Inside a 2 inch valve, this support backs a check's spring, guides its pin and carries an air poppet when that drops; up to 600 L/min must flow past it. From the floor of three body slots, 120 degrees apart, 4 mm wide, 6 mm deep and ending at a radius of 56.5 mm, the cover's rim (inner radius 51 mm) comes down to 7.2 mm above. The spring, 36 mm outside and 32.2 mm inside, ends 18 mm below and pushes up with 24 to 40 N. The 8 mm pin has a 10 mm hexagon collar 47.5 mm below, to be stopped after 16 mm of lift, and a 12 mm retaining ring 24.2 mm below, which must keep this part on the pin and in its slots when the cover is off. The poppet, 82 mm across, must come to rest centred, 17.1 mm above. Water reaches 60 °C; 6,000 a year.

So many seats at different heights suit one injection moulding. The load is small, 40 N over three arms, so glass-filled polypropylene is enough, and it stands water at 60 °C.

Three upright arms, 3.8 mm thick at the root and thinning with draft, leave most of the passage open. Their feet are 7 mm high, which leaves 0.2 mm under the cover's rim. The spring bears on a 3 mm plate and is centred by a ring 31.4 mm across.

The hub has an 8.4 mm bore for the pin. Its lower end, 31.5 mm below the slot floor, stops the collar after 16 mm. A ledge inside the hub lies 2 mm under the retaining ring, so with the cover off the web rises only 2 mm and its feet stay 4 mm deep in the slots.

The poppet lands on flats at 17.1 mm. Outside them, lips slope outward over 7 mm of height and lead it back to centre.

CAD program (CadQuery, mm):

```python
"""Web. Backs the check spring; the open poppet lies on its arms, centred by their sloped lips."""

from math import radians, tan
import cadquery as cq

DRAFT = tan(radians(1))
JOINT_Z = 64
FLANGE_R = 65
SEAT_Z = -7
ARMS = 3
SUPPORT_R = 49
SLOT_Z = 51
VENT_Z = 30
VENT_TRAVEL, DISC_T, DISC_SQUEEZE = 12.5, 3, 0.6
VENT_STOP_Z = VENT_Z + DISC_SQUEEZE - DISC_T  # the poppet's rim meets the bonnet here and takes the line's load off the disc
POPPET_R = 41
POPPET_SKIRT = 11
POPPET_Z = VENT_STOP_Z - VENT_TRAVEL
CLIP_T = 0.7
CHECK_LIFT = 16
HOLDER_SEAT_Z = 8.5
PIN_D = 8
PIN_TOP = 36
COLLAR_TOP = 10.5
PIN_CLIP_Z, WEB_RISE = PIN_TOP - 1.5 - CLIP_T, 2  # an E-ring keeps web and spring on the pin: with the bonnet off the web rises 2 and stays in its slots
WEB_FOOT, WEB_R, WEB_PLATE_Z, WEB_PLATE_R, WEB_HUB_TOP, WEB_LIP_W, WEB_LIP_H = 7, 55, -18, 20, -9, 5, 7
WEB_STOP_Z = SEAT_Z + COLLAR_TOP + CHECK_LIFT - SLOT_Z
WEB_LEDGE_Z = SEAT_Z + PIN_CLIP_Z - WEB_RISE - SLOT_Z
WEB_REST_Z = JOINT_Z + POPPET_Z - POPPET_SKIRT - SLOT_Z
CHECK_SPRING = dict(wire=1.9, outer=36, active_coils=3, free_length=57, fitted_length=SLOT_Z + WEB_PLATE_Z - SEAT_Z - HOLDER_SEAT_Z)  # 24 N shut: holds 1.4 psi
SPRING_PILOT_R = CHECK_SPRING["outer"] / 2 - CHECK_SPRING["wire"] - 0.4


def rib(outline, corner, radius, thick, root, tip, draft=0.6 * DRAFT):
    """A drafted rib on the XZ plane that thins from z = root to z = tip, with one corner (x, z) rounded."""
    thin = thick - 2 * draft * abs(tip - root)
    section = (
        cq.Workplane("YZ")
        .polyline([(-thick / 2, root), (thick / 2, root), (thin / 2, tip), (-thin / 2, tip)])
        .close()
        .extrude(FLANGE_R)
    )
    return (
        cq.Workplane("XZ")
        .polyline(outline)
        .close()
        .extrude(thick, both=True)
        .edges("|Y")
        .edges(cq.selectors.NearestToPointSelector((corner[0], 0, corner[1])))
        .fillet(radius)
        .intersect(section)
    )


bore, top, lip = PIN_D / 2 + 0.2, WEB_PLATE_Z + 3, POPPET_R + WEB_LIP_W
hub_r = 9.7

web = (
    cq.Workplane("XZ")
    .polyline([
        (bore + 0.5, WEB_STOP_Z), (6.9, WEB_STOP_Z), (7.1, WEB_LEDGE_Z - 3), (hub_r, WEB_LEDGE_Z - 3), (9.9, WEB_PLATE_Z), (SPRING_PILOT_R - 2.3, WEB_PLATE_Z),
        (SPRING_PILOT_R - 2.1, WEB_PLATE_Z - 3), (SPRING_PILOT_R - 0.3, WEB_PLATE_Z - 3), (SPRING_PILOT_R, WEB_PLATE_Z), (WEB_PLATE_R, WEB_PLATE_Z),
        (WEB_PLATE_R - 0.1, top), (9.9, top), (9.8, WEB_HUB_TOP), (7.1, WEB_HUB_TOP), (6.8, WEB_LEDGE_Z), (bore + 0.1, WEB_LEDGE_Z), (bore, WEB_STOP_Z + 0.5),
    ])
    .close()
    .revolve(360, (0, 0, 0), (0, 1, 0))
    .edges("%CIRCLE")
    .filter(lambda e: abs(e.radius() - hub_r) < 1e-4)
    .fillet(1.5)
)

arm = rib(
    [
        (8, WEB_PLATE_Z), (WEB_PLATE_R, WEB_PLATE_Z), (SUPPORT_R - 3, 0), (WEB_R, 0), (WEB_R - 0.2, WEB_FOOT), (lip + 2.5, WEB_FOOT), (lip + 1.5, WEB_REST_Z + WEB_LIP_H),
        (lip, WEB_REST_Z + WEB_LIP_H), (POPPET_R + 0.5, WEB_REST_Z), (POPPET_R - 2, WEB_REST_Z), (POPPET_R - 3.5, 10), (31, 4), (8, WEB_HUB_TOP - 0.5),
    ],
    (lip + 2.5, WEB_FOOT), 1, 3.8, WEB_PLATE_Z, WEB_REST_Z + WEB_LIP_H,
)
for i in range(ARMS):
    web = web.union(arm.rotate((0, 0, 0), (0, 0, 1), i * 360 / ARMS))

result = web
```
